A solar toy walks on wheel-legs with three spokes each, 120° apart. This is the foot for the right-hand legs. Take a spoke pointing straight down, with the axle's centre as datum.
- Spoke end, in ABS: 3.6 mm thick along the axle. It is 2.9 mm wide down to 6.35 mm, then 1.8 mm wide down to 11.2 mm. Between 9.7 and 11.2 mm a barb reaches 3 mm forward of the middle. These sizes are on the side toward the body; from there outward all edges lean in by 0.7°.
- A child pushes the foot on from outside, along the axle; it must not fall off.
- The axle stands about 13 mm over the floor, and should sink as little as it can between two feet. A gear midway between the front and rear axles hangs 10.6 mm below the axle line. The front and rear legs are set about 35° apart.
- As the toy walks, the lower spoke moves backward past the axle.
- The next leg's axle is 30.6 mm away, so stay within 15 mm.
- A hand on the toy can load one leg with 15 N.
- 300,000 a year.

On bare ends 13 mm long the axle would drop to 6.5 mm at every change of foot, and the gear would strike the floor. The hoof therefore has a toe that reaches about 9 mm forward under a large curve. As the spoke swings back, the leg rolls onto this toe until the next hoof lands, and the axle sinks only to about 10.7 mm. The other axle then stands at about 12.9 mm, so the gear between them clears the floor by some 1.2 mm.

The hoof is hollow toward the body. The pocket is 0.08 mm tight on the 1.8 mm shank, which holds it sideways. A ledge above the barb keeps it from sliding off the end of the spoke. Under load its top edge meets the spoke's shoulders, about 4 mm² in all, so 15 N makes 3.8 MPa. The toe is the harder case: with the spoke 43° back, the 15 N passes 3.9 mm from the root of the shank. That is 59 N mm, or about 30 MPa in its 1.8 x 3.6 mm section. ABS yields near 40 MPa, so it holds, but with little to spare, and a leg must be tried with 15 N on its toe.

Acetal gives a little as the pocket goes on, and wears slowly. It is also slippery, so grip on a glossy table must be tried. Walls near 1.1 mm and an outer face of 1 mm keep the moulding even and quick, which counts at 300,000 a year.

The model, in FreeCAD:

```python
"""Right hoof, its spoke pointing down: x forward and y up from the axle's line, z outward along it.
Levels are counted from the toy's middle, where the axle's centre lies; z = 0 is HUB_START, 13.75 mm out from there."""

import math
import FreeCAD as App
import Part
from FreeCAD import Vector

DRAFT = 0.7
SLOPE = math.tan(math.radians(DRAFT))
TIGHT = 0.08
SIDE = 13.5
HUB_START = SIDE + 0.25
SPOKE_LEVELS = (18.9, 22.5)
HOOF_LEVELS = (18.7, 23.5)
SHANK = 1.8
HOOF_EDGE = 0.4
HOOF = [(-1.9, -6.4, 0.5), (-2, -13, 0.7), (4.9, -13, 9.5), (10.1, -8.2, 2.2), (6.4, -4.4, 2.2), (3.8, -7, 0.8), (3.8, -8.7, 0.7), (2.1, -8.7, 0.7), (2, -6.4, 0.5)]
HOOF_POCKET = [(-(SHANK - TIGHT) / 2, -5.5, 0.2), (-(SHANK - TIGHT) / 2, -11.9, 0.3), (4.4, -11.9, 8.5), (8.6, -8.2, 1.2), (6.4, -5.8, 1.2), (4.8, -7.4, 1),
               (4.8, -9.65, 1.5), ((SHANK - TIGHT) / 2, -9.65, 0.8), ((SHANK - TIGHT) / 2, -5.5, 0.2)]


def contour(corners, grow=0.0, level=0.0):
    """A wire through these corners, given counterclockwise with their radii, grown all round."""
    points = [Vector(x, y, level) for x, y, _ in corners]
    bends = []
    for corner, before, point, after in zip(corners, points[-1:] + points, points, points[1:] + points[:1]):
        come, go = (point - before).normalize(), (after - point).normalize()
        half = math.atan2(come.cross(go).z, come.dot(go)) / 2
        out = (come + go).normalize().cross(Vector(0, 0, 1))
        radius = max(corner[2] + grow * math.copysign(1, half), 0.1)
        apex, reach = point + out * (grow / math.cos(half)), radius * abs(math.tan(half))
        bends.append((apex - come * reach, apex - out * math.copysign(radius / math.cos(half) - radius, half), apex + go * reach))
    edges = []
    for bend, following in zip(bends, bends[1:] + bends[:1]):
        edges.append(Part.Arc(*bend).toShape())
        edges.append(Part.LineSegment(bend[2], following[0]).toShape())
    return Part.Wire(edges)


def drafted(corners, wide, narrow, grow=0.0):
    """An outline drawn out between two levels, which leans in from the first by the draft."""
    lean = abs(narrow - wide) * SLOPE
    return Part.makeLoft([contour(corners, grow, wide), contour(corners, grow - lean, narrow)], True, True)


inner, outer, start, floor = (level - HUB_START for level in (*HOOF_LEVELS, *SPOKE_LEVELS))
hoof = drafted(HOOF, inner, outer)
hoof = hoof.makeFillet(HOOF_EDGE, [e for e in hoof.Edges if e.CenterOfMass.z > outer - 0.001])
pocket = drafted(HOOF_POCKET, inner, floor, grow=(start - inner) * SLOPE)

result = hoof.cut(pocket)
Part.show(result)
```
